Each side of a carton sealer has a see-through guard in a welded frame, 910 mm high. This is the frame's upright. Heights run from its foot.
- Rails 40 mm square are welded between two uprights, at top and bottom.
- Pane: 5 mm thick, on the frame's outer side, three M5 screws into each upright at 75, 455 and 835.
- The rear upright stands against a column of 3 mm sheet, with two M5 screws through it at 150 and 750.
- Someone may lean on it with 300 N at mid-height.
- Left and right, front and rear should be the same piece; 120 a year.

The rails set the width, so I use 40 x 40 x 3 square tube in S235, sawn to 910. Leaning gives 300 x 910 / 4 = 68 N m, about 17 MPa across the middle pane hole, so it barely notices.

The work is in the holes. On one side of the machine the pane lies on this tube's left face and on the other side on its right. I therefore drill the three pane holes through both walls, and the same post serves either hand; the rivet nuts go into whichever face is outside. The two column holes are in one wall only, at right angles to the others. Front posts have them too and leave them empty.

All holes are 7 mm, for M5 rivet nuts. The sawn ends are broken by 0.3, and the open top takes a standard tube plug after coating.

CAD program (CadQuery, mm):

```python
"""Screen post. Here z counts from the floor under the machine, so the post's foot lies at z = 650."""

import cadquery as cq

NUT_HOLE = {5: 7, 6: 9, 8: 11}  # for the rivet nut that a screw gets in a wall of 4 or less
EDGE_BREAK = 0.3  # brushed off the cut edges of metal pieces that are too long for the tumbler, before welding and coating
RUNG = 40
SCREEN_ZS = (650, 1560)
SCREEN_BOLT_ZS = (800, 1400)
SCREEN_PANE_HOLES = (-380, 0, 380)


def tube(w, h, wall, length, start=0):
    """Cold-formed box section about the Z axis."""
    plane = cq.Workplane("XY", origin=(0, 0, start))
    outside = plane.rect(w, h).extrude(length).edges("|Z").fillet(1.5 * wall)
    inside = plane.rect(w - 2 * wall, h - 2 * wall).extrude(length).edges("|Z").fillet(0.5 * wall)
    return outside.cut(inside)


pane_holes = (
    cq.Workplane("YZ", origin=(-RUNG / 2, 0, sum(SCREEN_ZS) / 2))
    .pushPoints([(0, z) for z in SCREEN_PANE_HOLES])
    .circle(NUT_HOLE[5] / 2)
    .extrude(RUNG)
)
bolt_holes = (
    cq.Workplane("XZ", origin=(0, RUNG / 2, 0))
    .pushPoints([(0, z) for z in SCREEN_BOLT_ZS])
    .circle(NUT_HOLE[5] / 2)
    .extrude(3)
)

post = (
    tube(RUNG, RUNG, 3, SCREEN_ZS[1] - SCREEN_ZS[0], SCREEN_ZS[0])
    .cut(pane_holes)
    .cut(bolt_holes)
    .faces("<Z or >Z")
    .edges()
    .chamfer(EDGE_BREAK)
)

result = post
```
